We need 6,000 a year of the outboard half of a track sprocket for a teaching robot. All distances are from the side plate's face. The acetal track has round stubs, 3 mm across at 7.6 mm pitch, from 44.2 to 48 mm. The inboard half, also with 20 teeth, ends in a flat face at 30 mm with a collar 3 mm high, 21.6 mm inside, cut by ten notches 2.4 mm wide at the face, each midway between two of that half's teeth. The teeth of both halves must line up. An M2.5 cap screw with an 8 mm washer runs into a shaft end at 29.6 mm and holds both halves. The track wraps 30° and pulls up to 38 N, shared between the halves, in both directions. Nothing may stand out beyond 55 mm.

The teeth sit 16 mm outboard of the joint, so the part is a hub with ten spokes rising to a toothed ring. It is moulded in ABS. The open spaces let the cavity reach down between the spokes and shut on the core behind them, so the mould needs no slides.

The ring is 2.2 mm thick and lies from 45.8 to 48 mm, over the stubs' outer ends. Its 20 teeth are 3.9 mm wide on the pitch circle and reach a radius of 27.5 mm. Their flanks lean only 12°, because with so little wrap a flatter flank would let the pull lift the stubs.

The spokes narrow from 2.2 to 1.3 mm toward the ring. Their roots drop into the notches and carry the torque, while the 21.4 mm hub centres in the collar. A well in the hub takes the washer and screw on a floor 1.8 mm thick. A low bead and small studs mark the ring's face.

CAD program (CadQuery, mm):

```python
"""Outer sprocket."""

import math
import cadquery as cq

HUB_SCREW_D = 2.5
PITCH = 7.6
TRACK_W = 42.5
TRACK_Z = 5.5
TEETH, SPOKES = 20, 10
PITCH_R = PITCH / 2 / math.sin(math.pi / TEETH)
ROOT_R, TOOTH_W = 22.75, 3.9  # the width is on the pitch circle
FLANK, TIP_R, TIP_ROUND = 12, 27.5, 1.2  # straight flanks at the friction angle of acetal on ABS, so that the pull doesn't lift the stubs
RING_T, RING_R, BEAD_R, BEAD_H = 2.2, 17.8, 19.8, 0.7
OUTER_RING_Z = TRACK_Z + TRACK_W - RING_T
RIVET_R, RIVET_D, BAND_R, BAND_H = 21, 1.3, 22.2, 0.3
SPLIT_Z = 30
WAIST_R = 12.4
HUB_R, HUB_Z, HUB_BEAD_R, HUB_BORE_R, HUB_FLOOR = 10.7, 43.8, 8.3, 5.5, 1.8
SPOKE_W = (2.2, 1.3)  # at the waist, at the ring
SPOKE_BACK = ((WAIST_R, SPLIT_Z), (14, 39.5), (RING_R + 0.1, OUTER_RING_Z))
WALL = 1.6
DRAFT = 1


def lean(depth, angle=DRAFT):
    """How far a drafted wall leans over that depth."""
    return depth * math.tan(math.radians(angle))


SPOKE_PHASE = 180 / TEETH
RING_FACE_Z = OUTER_RING_Z + RING_T
SPOKE_FRONT = ((RING_R, RING_FACE_Z), (13.2, 44), (HUB_R - WALL / 2, 37))


def spoke_prism():
    """A spoke seen along the radius: it thins toward the ring."""
    root, top = SPOKE_W[0] / 2, SPOKE_W[1] / 2
    top -= (root - top) * BEAD_H / (RING_FACE_Z - SPLIT_Z)
    top_z = RING_FACE_Z + BEAD_H
    return (
        cq.Workplane("YZ")
        .polyline([(-root, SPLIT_Z), (root, SPLIT_Z), (top, top_z), (-top, top_z)])
        .close()
        .extrude(ROOT_R)
    )


floor, deep = SPLIT_Z + HUB_FLOOR, HUB_Z - SPLIT_Z
hub_top = HUB_R - lean(deep, 0.6)

# the front arc runs on into the bead, so that the spoke ends inside the ring
front = cq.Edge.makeThreePointArc(*[cq.Vector(x, z, 0) for x, z in SPOKE_FRONT])
front_c, front_r = front.arcCenter(), front.radius()
end_x = RING_R + 0.5
end_z = front_c.y + math.sqrt(front_r**2 - (end_x - front_c.x) ** 2)

spoke = (
    cq.Workplane("XZ", origin=(0, SPOKE_W[0], 0))
    .moveTo(*SPOKE_BACK[0])
    .threePointArc(SPOKE_BACK[1], SPOKE_BACK[2])
    .lineTo(RING_R + 1, end_z)
    .lineTo(end_x, end_z)
    .threePointArc(SPOKE_FRONT[1], SPOKE_FRONT[2])
    .lineTo(HUB_R - WALL / 2, SPLIT_Z)
    .close()
    .extrude(2 * SPOKE_W[0])
    .intersect(spoke_prism())
)
spokes = (
    cq.Workplane("XY")
    .polarArray(0, SPOKE_PHASE, 360, SPOKES)
    .eachpoint(lambda loc: spoke.val().moved(loc))
)

tooth = (
    cq.Workplane("XY", origin=(0, 0, OUTER_RING_Z))
    .polyline([
        (r, side * (TOOTH_W / 2 - lean(r - PITCH_R, FLANK)))
        for r, side in ((BAND_R, -1), (TIP_R, -1), (TIP_R, 1), (BAND_R, 1))
    ])
    .close()
    .extrude(RING_T)
    .edges("|Z and >X")
    .fillet(TIP_ROUND)
)
teeth = (
    cq.Workplane("XY")
    .polarArray(0, 0, 360, TEETH)
    .eachpoint(lambda loc: tooth.val().moved(loc))
)

ring_face = cq.Plane(origin=(0, 0, RING_FACE_Z))
band = cq.Workplane(ring_face).circle(BAND_R).circle(RING_R).extrude(BAND_H)
bead = cq.Workplane(ring_face).circle(BEAD_R).circle(RING_R).extrude(BEAD_H)
rivets = (
    cq.Workplane(ring_face)
    .polarArray(RIVET_R, 0, 360, TEETH)
    .circle(RIVET_D / 2)
    .extrude(BEAD_H)
)

# hub: a well for the screw inside a cored wall
hub = (
    cq.Workplane("XZ")
    .polyline([
        (HUB_SCREW_D / 2 + 0.2, SPLIT_Z),
        (HUB_BORE_R + WALL - 0.3, SPLIT_Z),
        (HUB_BORE_R + WALL - 0.1, HUB_Z - WALL),
        (HUB_R - WALL, HUB_Z - WALL),
        (HUB_R - WALL + 0.15, SPLIT_Z),
        (HUB_R, SPLIT_Z),
        (hub_top, HUB_Z),
        (HUB_BEAD_R, HUB_Z),
        (HUB_BEAD_R, HUB_Z + BEAD_H),
        (HUB_BORE_R, HUB_Z + BEAD_H),
        (HUB_BORE_R - lean(deep), floor),
        (HUB_SCREW_D / 2 + 0.2, floor),
    ])
    .close()
    .revolve(360, (0, 0), (0, 1))
)

result = (
    cq.Workplane("XY", origin=(0, 0, OUTER_RING_Z))
    .circle(ROOT_R)
    .circle(RING_R)
    .extrude(RING_T)
    .union(teeth)
    .union(band)
    .union(bead)
    .union(rivets)
    .union(hub)
    .union(spokes)
)
```
